Positions in mm: x rearward from the front axle, y to the right of the middle.
- Carries a buggy's control electronics, so that they can be wired on the bench and lifted in as one.
- Rests on two 45 square steel rails at y ±185, with M6 threads at x 2,440 and 2,760.
- Devices, each with two M6 threads in its base, 40 ahead of and behind its centre: controller 180 x 144 at (2,450, 0), 2.5 kg; computer 240 x 260 at (2,685, 0), 4.2 kg; brake module 130 x 70 at (2,450, 125); fuse box 170 x 80 at (2,470, -285).
- Cross tubes bound it at x 2,297 and 2,842. Outside the left rail, at y -250 to -214, an isolator switch stands in front of it and reaches back to x 2,358.
- 3 g landings, outdoors.
- Three a year; two people fit it.

Bench wiring calls for one stiff plate that four screws release. It is 5052 aluminium, 4 mm thick, about 2.8 kg, and needs no folds.

The computer is the heaviest load. At 3 g it presses with 124 N in the middle of the 325 mm between the rails, or 10 N m. A strip as wide as the computer sees about 16 MPa.

The plate is 462 x 555 mm. On the left it reaches y -330, past the rail, so that the fuse box sits beside the controller with short leads between them. On the right it ends at y 225, just over the rail.

The front edge, at x 2,358, is level with the back of the isolator switch. Only the switch's rounded lower corner keeps them apart, by about 1 mm, and the welded frame's scatter can use that up. The edge must move back 5 mm, to x 2,363, which makes the plate 457 mm long. The controller then overhangs it by 3 mm, with its screws still well inside.

The devices are screwed from below through 6.6 mm holes. The four holes over the rails are 7.6 mm, to allow for the welded frame's scatter. The laser cuts everything in one pass.

The model, in CadQuery:

```python
"""Deck tray."""

import cadquery as cq

CLEAR = {3: 3.4, 4: 4.5, 6: 6.6, 8: 9, 10: 11, 12: 13}  # clearance holes, by thread
CRADLE_Y = 185
DECK_T = 4
DECK_SCREWS = [(x, y) for x in (2440, 2760) for y in (-CRADLE_Y, CRADLE_Y)]
CONTROLLER_AT, FUSE_BOX_AT, COMPUTER_AT, PARKING_AT = (2450, 0), (2470, -285), (2685, 0), (2450, 125)
CASE_FEET = [(-40, 0), (40, 0)]


def shifted(centres, by):
    return [(u + by[0], v + by[1]) for u, v in centres]


DECK_DEVICE_SCREWS = [centre for by in (CONTROLLER_AT, FUSE_BOX_AT, COMPUTER_AT, PARKING_AT) for centre in shifted(CASE_FEET, by)]

result = (
    cq.Workplane("XY")
    .box(2820 - 2358, CRADLE_Y + 40 + 330, DECK_T, centered=False)
    .translate((2358, -330, 0))
    .edges("|Z")
    .fillet(15)
    .faces(">Z")
    .workplane(origin=(0, 0, 0))
    .pushPoints(DECK_SCREWS)
    .hole(CLEAR[6] + 1)
    .pushPoints(DECK_DEVICE_SCREWS)
    .hole(CLEAR[6])
)
```
